- Locks a power supply's case to a DIN rail. A spring lifts it; a screwdriver from the front draws it down, 3 mm at most.
- Datum: case foot (heights), back face (depths, forward).
- T-slot, open at the foot, 28.2 high: mouth 16.4 wide to depth 3.4, then 19 wide to 6.6. Its faces close in by 0.27 toward the top. The lips are missing at heights 6 to 13.
- Post in the slot: 2 wide, depths 2 to 6.6, up to height 8.5.
- Spring on the post: 4 diameter, axis at depth 4.1, 14.5 long; 9 N at rest, 18 N drawn. It goes in from the back, after the latch.
- Rail's lower edge: height 27.7 to 28.6. Lip: front at depth 3.7, 1 or 1.5 thick. No play allowed.
- 50 N pulls the rail backward off the latch.
- Must not drop out.
- 50 °C, ungreased; 200,000 a year.

The latch must slide dry, flex once at assembly and hold 50 N. Moulded acetal does all three.

With no rail the nose reaches height 30.2, so it clears the rail's edge after 1.6 to 2.5 mm of the stroke. Its steep wedge takes up the play. Behind the tip a land rises only 0.15 in 0.8 mm: 50 N there pushes the latch open with 9.4 N, less than the spring's 11.4 N or more.

Flanges 18 mm wide run inside the slot's lips and carry the pull. Two barbs catch the lips by about 0.65 mm at full stroke. Their arms are 12 mm long and 1.5 thick, so passing the lips strains them about 1.1%.

The front is hollowed to a 1.6 mm plate, with a pocket for the spring and a slot that lets the post pass. A window in the plate admits the spring and leaves both its ends covered. The tab stands 4 mm below the case, hollow for the screwdriver.

CAD program (CadQuery, mm):

```python
"""Latch. Its nose wedges behind the lower lip of a TH35 rail; its tab stands out below the case, hollow toward the front for a screwdriver.
Drawn lying on its back: Y runs up from the case's foot, Z forward from a plane 0.2 mm in front of the case's back face."""

import cadquery as cq

HEIGHT = 90
DRAFT = 0.55
PLAY = 0.2
LAND = 0.6
RAIL_Y = 0.5
RECESS_W = 35.6
RECESS_LOW = RAIL_Y - RECESS_W / 2
CHANNEL_L = HEIGHT / 2 + RECESS_LOW + 0.5
CHANNEL_LIP = 3.4
LATCH_W, LATCH_T, LATCH_PLATE, LATCH_TAB, LATCH_R = 15.4, 6, 1.6, 4, 2
STROKE, FLANGE_W, FLANGE_T, RUNNER = 3, 18, 2.4, 1.5
NOSE_REACH, NOSE_HEEL, NOSE_TIP = 2.5, 0.9, 1.4
NOSE_FACE = [(0, 1.7), (0.8, 1.85), (1.65, 2.85)]  # back from the tip, and height: a land behind the lip, then a wedge on its edge
BARB_Y, BARB_L, LATCH_BARB, ARM_ROOT, SLIT = 9, 3, 1.1, 21, 1.2
POST_W = 2
POST_TOP = 8.5
SPRING_D = 4
SPRING_L = 14.5
SPRING_COVER = 1.5
RAMP_Y, NOSE_Y = HEIGHT / 2 + RECESS_LOW, HEIGHT / 2 + RECESS_LOW + NOSE_REACH  # the ramp starts below the widest rail's edge


def between(plane, x0, x1, y0, y1):
    """A rectangle by its edges."""
    return cq.Workplane(plane).moveTo((x0 + x1) / 2, (y0 + y1) / 2).rect(abs(x1 - x0), abs(y1 - y0))


def downward(z):
    """A sketch plane at height z that faces down and keeps Y."""
    return cq.Plane(origin=(0, 0, z), xDir=(-1, 0, 0), normal=(0, 0, -1))


half, inner, pocket, face = LATCH_W / 2, LATCH_W / 2 - RUNNER, SPRING_D / 2 + PLAY, downward(LATCH_T)
seat = POST_TOP + SPRING_L

outline = (
    cq.Sketch()
    .push([(0, (CHANNEL_L - LATCH_TAB) / 2)])
    .rect(LATCH_W, CHANNEL_L + LATCH_TAB)
    .reset()
    .vertices("<Y")
    .fillet(LATCH_R)
)
latch = cq.Workplane(face).placeSketch(outline).extrude(LATCH_T, taper=DRAFT)

# nose: heel, ramp and holding face
nose = (
    cq.Workplane("YZ")
    .polyline([
        (RAMP_Y - RUNNER, 0), (RAMP_Y - LAND, -NOSE_HEEL), (RAMP_Y, -NOSE_HEEL), (NOSE_Y, NOSE_TIP),
        *[(NOSE_Y - back, z) for back, z in NOSE_FACE], (RAMP_Y, NOSE_FACE[-1][1]),
    ])
    .close()
    .extrude(inner, both=True)
)
latch = latch.union(nose)

# hollow, with the spring's pocket and a way in for the post
side = [
    (inner, LATCH_PLATE - LATCH_TAB),
    (inner, CHANNEL_L - RUNNER),
    (pocket + RUNNER, CHANNEL_L - RUNNER),
    (pocket + RUNNER, POST_TOP),
    (pocket, POST_TOP),
    (pocket, seat),
    (POST_W / 2 + PLAY, seat),
    (POST_W / 2 + PLAY, NOSE_Y + 1),
]
hollow = (
    cq.Workplane(face)
    .polyline(side + [(-x, y) for x, y in reversed(side)])
    .close()
    .extrude(LATCH_T - LATCH_PLATE, taper=DRAFT)
)
latch = latch.cut(hollow)

# slits: they free the barbs' arms
slit = (
    cq.Workplane(face)
    .polyline([
        (inner - SLIT, BARB_Y - SLIT), (half + 1, BARB_Y - SLIT), (half + 1, BARB_Y),
        (inner, BARB_Y), (inner, ARM_ROOT), (inner - SLIT, ARM_ROOT),
    ])
    .close()
    .extrude(LATCH_T, taper=DRAFT)
)
latch = latch.cut(slit).cut(slit.mirror("YZ"))

# barbs
barb = (
    cq.Workplane("XY")
    .polyline([
        (half - PLAY, BARB_Y), (half + LATCH_BARB, BARB_Y),
        (half + LATCH_BARB, BARB_Y + LAND), (half - PLAY, BARB_Y + BARB_L),
    ])
    .close()
    .extrude(CHANNEL_LIP - 0.5)
)
latch = latch.union(barb).union(barb.mirror("YZ"))

# flanges under the lips of the T-slot
for y0, y1 in [(LAND, BARB_Y - SLIT - LAND), (ARM_ROOT, CHANNEL_L - LAND)]:
    flange = between(face, half - PLAY, FLANGE_W / 2, y0, y1).extrude(FLANGE_T)
    latch = latch.union(flange).union(flange.mirror("YZ"))

# the spring is fed in here, foot first; both its ends stay covered through the stroke
window = between(
    "XY", -(SPRING_D + PLAY) / 2, (SPRING_D + PLAY) / 2, POST_TOP + STROKE + SPRING_COVER, seat - SPRING_COVER
).extrude(LATCH_PLATE)
latch = latch.cut(window)

result = latch
```
